- Needed: 30,000 a year, to drive the pan ring of a camera bracket from a geared stepper, at a reduction of 4:1.
- Ring gear: internal, 64 teeth, module 0.6, 20 degrees, profile shift 0.3, its axis 14.4 mm from the motor shaft. Its teeth stand from 4.4 to 9.4 mm above the motor's mounting face.
- Shaft: 5 mm, ending at 10 mm, with two flats 3 mm across over its last 6 mm. The part must stay on without a screw.
- Room: a fixed plate lies below 2 mm and a turning web above 10.6 mm. Beyond 17.5 mm from the ring's axis the web comes down to 9.4 mm, where it closes the gaps between the ring's teeth. A turning tube of 8.55 mm radius stands on the ring's axis.
- Torque 0.029 N m, and up to 0.12 when a hand forces the head. Speed 13 rpm.
- Greased, -25 to 55 C outside.

Sixteen teeth give the 4:1 reduction and match the 14.4 mm centre distance. Acetal runs well on a moulded ring with grease, and moulding forms the teeth and the flatted bore in one shot.

The bore is 0.08 mm under the shaft's size, both round and across the flats, so it holds by its press fit. The flats carry the torque, and their shoulders at 4 mm set the height.

The teeth run from 2.4 to 8.9 mm and meet the ring over 4.5 mm. The addendum is cut to 0.8 module, which with the 0.3 shift gives a tip radius of 5.46 mm and leaves about 0.4 mm to the turning tube.

At 0.12 N m a tooth carries 0.12 / 0.0048 = 25 N. With a form factor of 0.35 that is 25 / (4.5 x 0.6 x 0.35) = 26 MPa, and only in the moment when someone forces the head. Normal running is a quarter of it.

CAD program (CadQuery, mm):

```python
"""Pinion. Pushed onto the motor's shaft as far as the shoulders of its flats."""

import math
import cadquery as cq

MODULE, PRESSURE_ANGLE, SHIFT, BACKLASH = 0.6, 20, 0.3, 0.12
PINION_TEETH = 16
PINION_ADDENDUM = 0.8  # modules: stub teeth clear the turning tube
PINION_Z, PINION_TOP, PINION_PRESS = 2.4, 8.9, 0.08
SHAFT_D, SHAFT_L, SHAFT_FLATS, FLATS_L = 5, 10, 3, 6


def polar(radius, angle):
    return radius * math.cos(math.radians(angle)), radius * math.sin(math.radians(angle))


def gear_outline(teeth, root, tip, thicker, z):
    """Involute teeth between two radii, the first on +X, this much thicker on the pitch circle than with no backlash."""
    pitch, pressure = MODULE * teeth / 2, math.radians(PRESSURE_ANGLE)
    base, thickness = pitch * math.cos(pressure), MODULE * (math.pi / 2 + 2 * SHIFT * math.tan(pressure)) + thicker
    start = max(root, base)

    def flank(radius, side, k):
        roll = math.acos(min(base / radius, 1))
        angle = thickness / 2 / pitch + math.tan(pressure) - pressure - math.tan(roll) + roll
        return polar(radius, side * math.degrees(angle) + 360 * k / teeth)

    radii = [start + (tip - start) * share for share in (0, 0.15, 0.4, 0.7, 1)]
    outline = cq.Workplane("XY", origin=(0, 0, z)).moveTo(*flank(root, -1, 0))
    for k in range(teeth):
        if k:
            outline = outline.lineTo(*flank(root, -1, k))
        if root < base:
            outline = outline.lineTo(*flank(base, -1, k))
        outline = outline.spline([flank(radius, -1, k) for radius in radii[1:]], includeCurrent=True)
        outline = outline.lineTo(*flank(tip, 1, k))
        outline = outline.spline([flank(radius, 1, k) for radius in radii[-2::-1]], includeCurrent=True)
        if root < base:
            outline = outline.lineTo(*flank(root, 1, k))
    return outline.close()


pitch, flats_z, bore = MODULE * PINION_TEETH / 2, SHAFT_L - FLATS_L, (SHAFT_D - PINION_PRESS) / 2

round_bore = (
    cq.Workplane("XZ")
    .polyline([(0, PINION_Z), (bore + 0.4, PINION_Z), (bore, PINION_Z + 0.5), (bore, flats_z), (0, flats_z)])
    .close()
    .revolve(360, (0, 0, 0), (0, 1, 0))
)
flat_bore = (
    cq.Workplane("XY", origin=(0, 0, flats_z))
    .placeSketch(cq.Sketch().circle(bore).rect(2 * SHAFT_D, SHAFT_FLATS - PINION_PRESS, mode="i"))
    .extrude(PINION_TOP - flats_z)
)

result = (
    gear_outline(PINION_TEETH, pitch - MODULE * (1.25 - SHIFT), pitch + MODULE * (PINION_ADDENDUM + SHIFT), -BACKLASH / 2, PINION_Z)
    .extrude(PINION_TOP - PINION_Z)
    .cut(round_bore)
    .cut(flat_bore)
)
```
